A see-through desk motor needs a floor plate, 1,000 a year, within 120 x 75 mm; measured from its centre, with x along the shaft and y to the rear, it carries two clear acrylic uprights at x = ±42.5 (sheet 4.75 to 5.25 mm thick, tabs 30 mm wide and 4 mm long), and 12 mm feet at (±42.5, ±23). A 1.6 mm circuit board lies on top from y = -4 to 29, held by M2 x 6 screws on 0.5 mm washers at (±11.5, 16); its solder joints reach 1.9 mm below it within 5.5 mm of the centreline, from y = 3 to 23, and two lamp leads reach 1 mm below it at x = 13.3, y = -2.6 and 1.4. The board must slide in from the rear with only 1.2 mm of lift, drop, and move the last 3 mm forward, and a push of 50 N may act on an upright 54 mm above the plate.

The plate must be clear and take cement from acrylic uprights, so it is acrylic too: 100 x 60 x 4 mm, laser-cut, with two holes drilled and tapped. The screws reach 6 - 1.6 - 0.5 = 3.9 mm down, so 4 mm uses all their thread.

Slots of 5.4 x 30.4 mm accept the thickest sheet, and cement fills the rest. Beside a slot 29.6 mm of plate remains; 50 N × 54 mm on 29.6 × 4² / 6 = 79 mm³ gives 34 MPa, about half of what acrylic stands briefly.

The long solder joints cannot pass over the plate with 1.2 mm of lift, so a 13 mm window runs from y = 2 out through the rear edge. The lamp's leads can pass, and only need a closed relief, 4 x 10 mm, long enough for the last 3 mm of travel. Window and relief have 1.5 mm corners.

The part in OpenSCAD (millimetres):

```openscad
// Base.

$fn = 96;

base_l = 100;
base_w = 60;
base_t = 4;
tab_play = 0.4;  // takes extruded sheet (ISO 7823-2, 4.75 to 5.25 thick) and the cut's 0.1; cement fills it
window_w = 13;  // room for solder joints under the board, open to the rear so that it slides in
window_front = 2;
relief_w = 4;  // the same under the lamp's joints
relief_l = 10;
relief_x = 12.5;
relief_y = 1;
window_round = 1.5;
upright_t = 5;
upright_x = 42.5;
tab_w = 30;
screw_x = 11.5;
screw_y = 16;
screws = [[-screw_x, screw_y], [screw_x, screw_y]];
thread_d = 2;

module rounded_rect(size, r) {
    offset(r = r)
        offset(delta = -r)
            square(size, center = true);
}

module window() {
    translate([0, window_front + base_w / 2])
        rounded_rect([window_w, base_w], window_round);
}

module relief() {
    translate([relief_x, relief_y])
        rounded_rect([relief_w, relief_l], window_round);
}

module base() {
    linear_extrude(height = base_t)
        difference() {
            square([base_l, base_w], center = true);
            for (x = [-upright_x, upright_x])
                translate([x, 0])
                    square([upright_t + tab_play, tab_w + tab_play], center = true);
            for (p = screws)
                translate(p)
                    circle(d = thread_d);
            window();
            relief();
        }
}

base();
```
